Left front arm of a folding drone, 50,000 a year. Datum: hinge axis at the arm's underside, x along the arm, mm.

It turns on a 5.4 post between thrust faces at z -0.06 and 6.66, and folds 121° clockwise seen from above. Near the hinge it runs under the shell, so stay below z 6.8 up to about x 12. Midway through the swing, on the body side, a leaf spring pushes a round nose of 2.0 radius toward the axis, between z -0.7 and 4.3. The nose must hold the arm against its stop at both ends; the leaf is pushed in from above.

At x 77 sits the motor: a foot 15.4 across, a bell 18 across that starts 2.4 above the foot's underside, and three M1.6 screws on a 12 circle, put in from below. Three 1.1 wires, two 0.4 wires and a 6.6 x 1.6 plug pass through to the root and leave on the side that folds inward. A cover closes the arm from below, with 1.4 screws at x 18 and 77. It carries the leg, which stands in front of the arm's end from x 87.9, up to z 4.8, and is 11.8 wide at the top. A bad landing lifts with 5 N at x 89.

Wires inside and a cover below suggest a channel, open downward, with 1.2 mm side walls. It is 12.4 mm wide at the root and 10.8 mm at the motor, 7.2 mm high, and steps down to 6.6 mm where it goes under the shell. The top is 1.8 mm thick, and 1.2 mm at the lowered root.

The window for the leads makes the weakest section. There the landing gives 5 x 84 = 420 N·mm and about 33 MPa, counting only the uncut wall and the top. PC-ABS, at around 50 MPa, carries that with some margin.

The hinge is a ring of 10 mm with a 5.56 mm bore. Two notches of 2.1 mm radius are cut in it, each 4 degrees beyond its stop, so the spring's nose never quite reaches the bottom and keeps pushing the arm home. Toward the top they run about 0.5 mm deeper, to lead the nose in from above.

The motor stands in a shallow round seat, with a slot of 2.4 x 7.2 mm that lets its plug through. The mould opens straight, and its gate is at the far end, away from the ring. It must lie between z 4.9 and 6.3, above the leg: lower down the leg is only 0.1 to 0.2 mm away, and the gate's stub would hold it off.

The model, in CadQuery:

```python
"""Front arm left."""

import math
import cadquery as cq

WALL = 1.2
DRAFT = 1.0
RIB_DRAFT = 0.7
LENGTH, TOP, ROOT_TOP, WIDE, NARROW, FOLD = 77, 7.2, 6.6, 6.2, 5.4, 121
ROOT_STEP, ROOT_SKEW = 14, 16  # the lower root that goes in under the shell
POD_R, POD_TOP, MOTOR_SEAT, SEAT_R = 9.5, 7.6, 6.4, 8
BEAK, BEAK_TOP = 10.8, 6.8  # the pod runs out to the leg
COVER_SCREW = 18
LEG_WIDE = 5.9
RING_R = 5
POST_D = 5.4
POST_PLAY = 0.16
NOTCH_R, NOTCH_AT, NOTCH_RAMP = 2.1, 6.4, 0.55
PAST_CENTRE = 4  # each notch lies so far beyond its stop: the leaf, bent with 13 N, presses the arm home with 0.05 N m, and 0.07 N m lets it go
LEAF_W = 5
LEAF_Z = -0.7
LEAF_TOP = LEAF_Z + LEAF_W
LEAD_SLOT, LEAD_SLOT_X = (2.4, 7.2), -6.2  # under the motor; like the window at the root, it passes the motor's plug, 6.6 x 1.6
SMALL = 1.1
MOUNT_R = 6


def outline(corners, z, inset=0):
    """A wire at height z through anticlockwise corners (x, y, radius), its sides moved in by inset."""
    count = len(corners)
    points = [cq.Vector(x, y, 0) for x, y, _ in corners]
    ways = [(points[(k + 1) % count] - points[k]).normalized() for k in range(count)]
    ends = []
    for k, (point, (_, _, radius)) in enumerate(zip(points, corners)):
        a, b = ways[k - 1], ways[k]
        sine = a.cross(b).z
        turn = math.atan2(sine, a.dot(b))
        point = point + (b - a) * (inset / sine)
        radius = radius and max(radius - inset, 0.3)
        run = radius * math.tan(turn / 2)
        middle = point + (b - a).normalized() * (radius * (1 / math.cos(turn / 2) - 1))
        ends.append((point - a * run, middle, point + b * run))
    path = cq.Workplane("XY", origin=(0, 0, z)).moveTo(ends[0][0].x, ends[0][0].y)
    for (first, middle, last), after in zip(ends, ends[1:] + ends[:1]):
        if (first - last).Length > 1e-6:
            path = path.threePointArc((middle.x, middle.y), (last.x, last.y))
        path = path.lineTo(after[0].x, after[0].y)
    return path.wire().val()


def tub(corners, *levels):
    """A drafted body: the outline at each (height, inset)."""
    return cq.Workplane(obj=cq.Solid.makeLoft([outline(corners, z, inset) for z, inset in levels], True))


def lean(height, angle=DRAFT):
    return abs(height) * math.tan(math.radians(angle))


def cone(r0, r1, z0, z1, x=0):
    return cq.Solid.makeCone(r0, r1, z1 - z0, cq.Vector(x, 0, z0), cq.Vector(0, 0, 1))


def bore(x, d, z0, z1):
    return cq.Workplane("XY", origin=(x, 0, z0)).circle(d / 2).extrude(z1 - z0)


def beam_plan():
    half = [(1, RING_R + 0.08, 0), (ROOT_STEP, WIDE, 0), (LENGTH - 5, NARROW, 0)]
    return [(x, -y, r) for x, y, r in half] + half[::-1]


def pod_plan():
    """Round under the motor, and running out to the width of the leg."""
    wide = LEG_WIDE + 0.3
    slope = math.atan2(wide, BEAK) + math.acos(POD_R / math.hypot(BEAK, wide))
    at = lambda x: (POD_R - x * math.cos(slope)) / math.sin(slope)
    return [
        (-POD_R, -at(-POD_R), POD_R - 0.01),
        (BEAK, -at(BEAK), 0),
        (BEAK, at(BEAK), 0),
        (-POD_R, at(-POD_R), POD_R - 0.01),
    ]


def arm_room(beam_top, pod_top):
    """The wire channel and the room under the motor, closed toward the leg."""
    beam = tub(beam_plan(), (0, WALL), (beam_top, WALL + lean(beam_top)))
    pod = tub(pod_plan(), (0, WALL), (pod_top, WALL + lean(pod_top)))
    ring = cone(RING_R, RING_R + lean(beam_top + 2, RIB_DRAFT), -1, beam_top + 1)
    return beam.union(pod.translate((LENGTH, 0, 0))).cut(ring)


def wire_window():
    """Where the leads leave the root, on the side that folds against the body."""
    x0, x1, y0, y1 = 4.6, ROOT_STEP - 2, 2.6, 8
    corners = [(x0, y0, 0), (x1, y0, 0), (x1, y1, 0), (x0, y1, 0)]
    return tub(corners, (ROOT_TOP - 2.5, 0), (ROOT_TOP + 2, -lean(4.5, RIB_DRAFT)))


def detent_notch(top):
    """Along +x from the hinge; its ramp leads the leaf's nose in from above."""
    levels = (-0.1, NOTCH_AT + 0.03), (LEAF_TOP + 0.1, NOTCH_AT - 0.03), (top + 0.1, NOTCH_AT - NOTCH_RAMP)
    circles = [cq.Wire.makeCircle(NOTCH_R, cq.Vector(x, 0, z), cq.Vector(0, 0, 1)) for z, x in levels]
    return cq.Workplane(obj=cq.Solid.makeLoft(circles, True))


def arm():
    """The arm that folds anticlockwise."""
    beam = tub(beam_plan(), (0, 0), (TOP - 0.4, lean(TOP)), (TOP, 0.5))
    step = (  # the root steps down
        cq.Workplane("XZ")
        .polyline([(-20, ROOT_TOP), (-0.6, ROOT_TOP), (0.6, TOP + 0.1), (-20, TOP + 0.1)])
        .close()
        .extrude(12, both=True)
        .rotate((0, 0, 0), (0, 0, 1), ROOT_SKEW)
        .translate((ROOT_STEP + 0.3, 0, 0))
    )
    beam = beam.cut(step).union(cone(RING_R, RING_R - lean(ROOT_TOP, RIB_DRAFT), 0, ROOT_TOP))

    pod = tub(pod_plan(), (0, 0), (BEAK_TOP - 0.4, lean(BEAK_TOP)), (BEAK_TOP, 0.6))
    blend = tub(pod_plan(), (BEAK_TOP - 0.2, 0.7), (POD_TOP + 0.1, 0.8)).intersect(
        cq.Workplane(obj=cone(BEAK + 0.6, POD_R - 0.6, BEAK_TOP - 0.1, POD_TOP))
    )  # blends the motor's rim into the beak
    beam = (
        beam.union(pod.translate((LENGTH, 0, 0)))
        .union(bore(LENGTH, 2 * POD_R - 0.7, BEAK_TOP - 1, POD_TOP))
        .union(blend.translate((LENGTH, 0, 0)))
        .cut(bore(LENGTH, 2 * SEAT_R, MOTOR_SEAT, POD_TOP + 1))
        .cut(arm_room(ROOT_TOP - WALL, MOTOR_SEAT - WALL))
    )

    screws = [COVER_SCREW, LENGTH]
    for x in screws:
        root = MOTOR_SEAT - 0.5
        beam = beam.union(cone(1.6, 1.6 + lean(root - 2, RIB_DRAFT), 2, root, x))
    for x in screws:
        beam = beam.cut(bore(x, SMALL, 2, 5.7))

    mounts = (
        cq.Workplane("XY", origin=(LENGTH, 0, MOTOR_SEAT))
        .polarArray(MOUNT_R, 0, 360, 3)
        .circle(0.9)
        .extrude(-WALL)
    )
    lead_slot = (
        cq.Workplane("XY", origin=(LENGTH + LEAD_SLOT_X, 0, MOTOR_SEAT))
        .rect(*LEAD_SLOT)
        .extrude(-WALL)
        .edges("|Z")
        .fillet(0.8)
    )
    beam = beam.cut(mounts).cut(lead_slot).cut(wire_window())

    for way in (-1, 1):  # folded and open
        angle = 180 + way * (FOLD / 2 + PAST_CENTRE)
        beam = beam.cut(detent_notch(ROOT_TOP).rotate((0, 0, 0), (0, 0, 1), angle))

    r = (POST_D + POST_PLAY) / 2
    post = (
        cq.Workplane("XZ")
        .polyline([(0, 0), (r + 0.3, 0), (r, 0.3), (r, ROOT_TOP - 0.3), (r + 0.3, ROOT_TOP), (0, ROOT_TOP)])
        .close()
        .revolve(360, (0, 0, 0), (0, 1, 0))
    )
    return beam.cut(post)


result = arm().mirror("XZ")
```
